Behind a floor-cleaning robot trails a squeegee, on a yoke that swings about an upright pin. The pin hangs from the steel base plate. Depths are measured down from the plate's underside.

1. The yoke runs on two flanged polymer bushes of 22 mm bore. Their outer faces are 16.6 and 111.6 mm deep, and their flanges are 28 mm across.
2. The yoke swings 18° each way and must turn freely without much end play.
3. A 28 mm washer and an M8 screw from below keep the yoke on.
4. The plate is 6.35 mm thick and may be drilled and tapped. A rail runs across under it, 29 mm from the pin's axis.
5. If the squeegee snags, it pulls with up to 580 N, as low as 212 mm deep.
6. The place is wet with dirty water.
7. 1,500 a year.

The snag sets the strength. At the top of the journal, 15.5 mm deep, the lever is 196 mm: 580 × 196 = 114,000 N mm. The 21.95 mm journal has a section modulus of 1,038 mm³, so it sees about 110 MPa. Stainless 303 carries that, stands the wet and turns well, and every main surface is round about one axis.

A 50 mm flange, 6 mm thick, bolts up with three M5 screws on a 38 mm circle and clears the rail by 4 mm. A 12 mm spigot, 4 mm high, centres it in the plate.

Between flange and journal stands a 27 mm collar. It holds the yoke's upper bush far enough down to clear the screw heads. A 1 mm radius eases the step to the journal.

The pin ends level with the lower bush's face, so the washer tightens on the pin. The collar's face leaves the yoke 1.1 mm of end play, but as drawn the sharp edge of the upper bush's bore meets the 1 mm radius after only 0.3 to 0.5 mm, and would turn on that. Chamfer that edge by 1 mm before the bush goes in, so that its flange bears on the collar. The M8 thread is 17 mm deep.

The part in CadQuery (millimetres):

```python
"""Kingpin. Its axis is z, which points up from the floor; the plate's underside is at BASE_LOW, 225.65."""

import cadquery as cq

FLOOR = 6.35
CLEAR = {3: 3.4, 4: 4.5, 5: 5.5, 6: 6.6, 8: 9, 10: 11}  # clearance holes
WAIST_Z = 232
BASE_LOW = WAIST_Z - FLOOR
KINGPIN_D = 22
KINGPIN_PCD = 38
YOKE_Z = (115, 208)
KINGPIN_PILOT = (12, 4)

KINGPIN_END, KINGPIN_FLANGE, KINGPIN_THREAD = YOKE_Z[0] - 1, (50, 6), 17
JOURNAL, COLLAR = KINGPIN_D / 2 - 0.025, 13.5  # radii
FLANGE_LOW = BASE_LOW - KINGPIN_FLANGE[1]
PILOT_END = BASE_LOW + KINGPIN_PILOT[1]

end, deep = KINGPIN_END, KINGPIN_END + KINGPIN_THREAD
pin = (
    cq.Workplane("XZ")
    # journal
    .moveTo(JOURNAL - 0.8, end)
    .lineTo(JOURNAL, end + 0.8)
    .lineTo(JOURNAL, YOKE_Z[1] + 1.1)
    .tangentArcPoint((1, 1))
    # collar
    .lineTo(COLLAR - 0.5, YOKE_Z[1] + 2.1)
    .lineTo(COLLAR, YOKE_Z[1] + 2.6)
    .lineTo(COLLAR, FLANGE_LOW - 1)
    .tangentArcPoint((1, 1))
    # flange
    .lineTo(KINGPIN_FLANGE[0] / 2 - 0.5, FLANGE_LOW)
    .lineTo(KINGPIN_FLANGE[0] / 2, FLANGE_LOW + 0.5)
    .lineTo(KINGPIN_FLANGE[0] / 2, BASE_LOW)
    # spigot
    .lineTo(KINGPIN_PILOT[0] / 2, BASE_LOW)
    .lineTo(KINGPIN_PILOT[0] / 2, PILOT_END - 0.8)
    .lineTo(KINGPIN_PILOT[0] / 2 - 0.8, PILOT_END)
    .lineTo(0, PILOT_END)
    # threaded hole in the lower end
    .lineTo(0, deep + 6)
    .lineTo(3.4, deep + 4)
    .lineTo(3.4, deep)
    .lineTo(4, deep)
    .lineTo(4, end + 0.87)
    .lineTo(4.5, end)
    .close()
    .revolve(360, (0, 0), (0, 1))
)

screws = (
    cq.Workplane("XY", origin=(0, 0, BASE_LOW))
    .polarArray(KINGPIN_PCD / 2, 90, 360, 3)
    .circle(CLEAR[5] / 2)
    .extrude(-KINGPIN_FLANGE[1])
)

result = pin.cut(screws)
```
